Two hose lines run side by side along the side of a demolition robot's arm. Each is two hoses joined end to end there, and the steel ferrule of its upper hose must be held against the pull of the swinging hoses. Design the inner half of the clamp. It sits on the arm's flat side plate, which has M8 threads 22 mm to either side of the clamp's middle, in a plate 9.53 thick. The ferrules lie parallel, with their axes 33 above the plate: one of 30 diameter at +20, one of 24 at -24, and each 42 long. The outer half comes down on two M8 x 60 screws at +52 and -52, whose heads bear 66 above the plate. Hoses must come out without the inner half leaving the arm. 300 a year, outdoors.

The ferrules are steel and must be gripped hard enough not to slip, so I choose a stiff metal block over plastic: 6061-T6, 124 x 40 and 32.5 high. It is drilled through for both ferrules, then milled down to half a millimetre under their axes. With an equal half on top a gap of 1 mm stays open, so the screws squeeze the ferrules and not the blocks.

The holes at ±52 are tapped M8, and a 60 mm screw finds 26 mm of thread in the aluminium.

The block's own two screws have to sit under the ferrules. Counterbores of 14 leave a floor of 8. An M8 head then ends at 16, and the larger ferrule's seat begins at 18. An M8 x 16 reaches 8 mm into the arm's plate.

CAD program (CadQuery, mm):

```python
"""Union saddle."""

import cadquery as cq

CLEAR = {3: 3.4, 4: 4.5, 6: 6.6, 8: 9, 10: 11, 12: 13.5, 16: 17.5, 20: 22}
UNION_CLAMP_H = 66
UNION_CLAMP_GAP = 1
UNION_CLAMP_PORTS = ((20, 24), (-24, 18))  # across, thread
SADDLE_SCREWS, SADDLE_FLOOR, SADDLE_SINK = [(0, -22), (0, 22)], 8, 14  # under the ferrules, they hold the clamp's inner half to the arm
UNION_CLAMP_BORES = [(z, d + 6) for z, d in UNION_CLAMP_PORTS]
CLAMP_L = 124
CLAMP_W = 40
SIDES = (-1, 1)

CLAMP_SCREWS = [(0, s * 52) for s in SIDES]


def clamp_half(height, bores, gap=0, hole=CLEAR[8]):
    """One of two halves, so that a hose comes out with its fittings on."""
    clamp = (
        cq.Workplane("XY")
        .box(CLAMP_W, CLAMP_L, (height - gap) / 2, centered=(True, True, False))
        .edges("|Z")
        .fillet(5)
        .faces(">Z")
        .workplane(origin=(0, 0, 0))
        .pushPoints(CLAMP_SCREWS)
        .hole(hole)
    )
    for y, d in bores:
        clamp = clamp.cut(
            cq.Workplane("YZ").center(y, height / 2).circle(d / 2).extrude(CLAMP_W, both=True)
        )
    return clamp


saddle = (
    clamp_half(UNION_CLAMP_H, UNION_CLAMP_BORES, UNION_CLAMP_GAP, 8)
    .copyWorkplane(cq.Workplane("XY", origin=(0, 0, UNION_CLAMP_H)))
    .pushPoints(SADDLE_SCREWS)
    .cboreHole(CLEAR[8], SADDLE_SINK, UNION_CLAMP_H - SADDLE_FLOOR)
)

result = saddle
```
